Four uprights carry the head deck of a home robot above its electronics deck; this is one of them, and 80 are needed a year. Taking the lower deck's top face as zero, the upper deck's underside lies at 183 mm. Both decks are 3 mm sheet, and each has a 5.5 mm hole on the upright's vertical axis. A hand leaning on the robot, with the weight of head and cover, can put 250 N on a single upright. Circuit boards and sockets leave 13 mm free on each side of the axis. The room is dry, and the deck must come off for service.

The job is a stiff column with a thread in each end, and its length is fixed at 183 mm. A stock 20 × 20 mm slotted profile in 6063-T6 fits the 26 mm square of free room and needs only sawing and tapping.

Its 4.2 mm centre bore is already the core hole for M5, so nothing has to be drilled. The threads run 14 mm deep, which gives a 12 mm screw through the 3 mm deck its full 9 mm of grip.

About 182 mm² of metal remains at the threaded ends. The 250 N load makes 1.4 MPa there, so strength doesn't decide the section. The broad 20 mm end faces do: they sit flat on the sheet and keep the deck from rocking. The four side slots belong to the stock profile and have no job here.

CAD program (OpenSCAD, mm):

```openscad
// Upper post.

$fn = 96;

PLATE_T = 3;
MID_Z = 290;
NECK_Z = 476;
MID_TOP = MID_Z + PLATE_T;
length = NECK_Z - MID_TOP;
eps = 0.01;

// A round bar along the z axis.
module rod(d, start, end) {
    translate([0, 0, start])
        cylinder(d = d, h = end - start);
}

// A 20 x 20 profile with four 6 mm slots.
module post_section() {
    slot = [
        [10, -3], [8.2, -3], [8.2, -5.5], [6.8, -5.5], [4, -2.7], [4, 2.7],
        [6.8, 5.5], [8.2, 5.5], [8.2, 3], [10, 3], [10, 9], [9, 10]
    ];
    polygon([
        for (a = [0, 90, 180, 270], p = slot)
            [p.x * cos(a) - p.y * sin(a), p.x * sin(a) + p.y * cos(a)]
    ]);
}

difference() {
    linear_extrude(height = length)
        difference() {
            post_section();
            circle(r = 2.1);
        }
    // M5
    rod(5, -eps, 14);
    rod(5, length - 14, length + eps);
}
```
